This is the outer wall round a patrol robot's lower body: weatherproof, stiff, 60 a year. Zero is on the ground, midway between the axles; the nose is at -y.

- Deck: top at z 278, 468 wide, y -448 to 403, corners R66 front and R21 rear. Its edge seal needs a 2 mm gap.
- Upper body: overlaps inside up to z 528, on M5 screws at z 508, 106 apart.
- Front wheels: 250 diameter, centre y -310, z 125. They rise 20 and steer in under the wall. Rear wheels (y 310) stay outside x 239, and outside 244 when they rise.
- Battery, 180 x 165: leaves at the tail, underside z 298.
- Dark window: z 396 to 472, round the nose to y -290.
- Devices in 22.3 holes: nose z 364; tail x ±168, z 400 and x ±170, z 320.
- Safety edge, 360 x 20: stuck across the tail at z 258. Its lead comes in through an 8 mm hole at x -92.

With 60 a year and only upright walls, this is a sheet job: one laser-cut blank of 2 mm 5052, which bends well and doesn't rust, rolled at four corners and powder-coated. The deck's outline plus the seal's gap and the sheet sets the outside: 476 wide, with corners of R70 and R25.

The ends meet on the right flank at y -335. There the wheel arch and the window already interrupt the wall, so the weld is about 180 mm long instead of 297.

The front arches have a radius of 147, since the wheel needs 125 + 20. The flanks, at x 238, leave the rising rear tyres 6 mm. The tail opening, 200 x 176, lets the battery out with 10 mm each side and 2 below. Round it are six holes for press-in M5 nuts, because 2 mm of aluminium is too thin for threads that are used often.

The model, in CadQuery:

```python
"""Lower shell."""

import cadquery as cq

AXLE_Y = 310  # half the wheelbase
TYRE_D = 250
AXLE_Z = TYRE_D / 2
SKIN = 2
BODY_HALF, NOSE_Y, TAIL_Y, NOSE_R, TAIL_R = 238, -452, 407, 70, 25
SKIRT_Z, TAIL_SKIRT_Z, WAIST_Z, ARCH_R = 231, 245, 528, (147, 140)
SEAM, SEAM_Y = 0.4, (-335, -150)  # root gap of the butt weld, and its y on the right flank (the first value; the second is not used here)
ROW_Z, ROW_PITCH, ROW_FIRST = 508, 106, -368
ROW_X, ROW_Y = [(k - 1.5) * ROW_PITCH for k in range(4)], [ROW_FIRST + k * ROW_PITCH for k in range(8)]
BAND_Z = 434
BAND_H = 76
BAND_END = -290
BAND_R = 30
NOSE_CAMERA_Z, PANEL_HOLE = 364, 22.3
HATCH_OPENING = (200, 176)
HATCH_Z = 384
HATCH_SCREWS = [(x, HATCH_Z + z) for x in (-111, 111) for z in (-65, 65)] + [(0, HATCH_Z + z) for z in (-99, 99)]
ISOLATOR_AT, SOCKET_AT = (168, 400), (-168, 400)
REAR_RANGERS = [(x, 320) for x in (-170, 170)]
TAIL_EDGE_Z = 258
TAIL_EDGE_LEAD = (-92, 8)
ROW_HOLES = (6.6, 8)
CLINCH = {3: (4.2, 6.3, 1.5), 4: (5.4, 7.9, 2), 5: (6.4, 8.7, 2), 6: (8.7, 11, 4)}  # hole, body, height


def block(x0, x1, y0, y1, z0, z1):
    return cq.Workplane("XY").box(x1 - x0, y1 - y0, z1 - z0, centered=False).translate((x0, y0, z0))


def drill(y, points, d):
    """Holes through the sheet at y, at (x, z) points."""
    return cq.Workplane("XZ", origin=(0, y, 0)).pushPoints(points).circle(d / 2).extrude(2 * SKIN, both=True)


def wall_of(solid, t):
    """Sheet that follows the upright faces of a solid; its edges are square to the sheet."""
    faces = [face for face in solid.faces().vals() if abs(face.normalAt().z) < 0.5]
    sheets = [face.thicken(-t) for face in faces]
    return cq.Workplane(obj=sheets[0].fuse(*sheets[1:])).clean()


form = (
    block(-BODY_HALF, BODY_HALF, NOSE_Y, TAIL_Y, SKIRT_Z, WAIST_Z)
    .edges("|Z and <Y").fillet(NOSE_R)
    .edges("|Z and >Y").fillet(TAIL_R)
)
# the wheel arches run into the round corners, so they are cut before the sheet gets its thickness
for y, r in zip((-AXLE_Y, AXLE_Y), ARCH_R):
    form = form.cut(cq.Workplane("YZ").center(y, AXLE_Z).circle(r).extrude(BODY_HALF + 1, both=True))

band_window = (
    cq.Workplane("YZ")
    .center(BAND_END - 200, BAND_Z)
    .rect(400, BAND_H)
    .extrude(BODY_HALF + 1, both=True)
    .edges("|X").fillet(BAND_R)
)
hatch = (
    cq.Workplane("XZ", origin=(0, TAIL_Y, 0))
    .center(0, HATCH_Z)
    .rect(*HATCH_OPENING)
    .extrude(2 * SKIN, both=True)
    .edges("|Y").fillet(6)
)

# The row of screws round the waist
row_ends = cq.Workplane("XZ").pushPoints([(x, ROW_Z) for x in ROW_X]).circle(ROW_HOLES[0] / 2).extrude(500, both=True)
row_sides = cq.Workplane("YZ").pushPoints([(y, ROW_Z) for y in ROW_Y]).circle(ROW_HOLES[0] / 2).extrude(300, both=True)

shell = (
    wall_of(form, SKIN)
    .cut(block(-BODY_HALF - 1, BODY_HALF + 1, AXLE_Y, TAIL_Y + 1, 0, TAIL_SKIRT_Z))
    .cut(band_window)
    .cut(block(-BODY_HALF - 1, 0, SEAM_Y[0], SEAM_Y[0] + SEAM, 0, WAIST_Z + 1))
    .cut(row_ends)
    .cut(row_sides)
    .cut(drill(NOSE_Y, [(0, NOSE_CAMERA_Z)], PANEL_HOLE))
    .cut(hatch)
    .cut(drill(TAIL_Y, HATCH_SCREWS, CLINCH[5][0]))
    .cut(drill(TAIL_Y, [ISOLATOR_AT, SOCKET_AT, *REAR_RANGERS], PANEL_HOLE))
    .cut(drill(TAIL_Y, [(TAIL_EDGE_LEAD[0], TAIL_EDGE_Z)], TAIL_EDGE_LEAD[1]))
)

result = shell
```
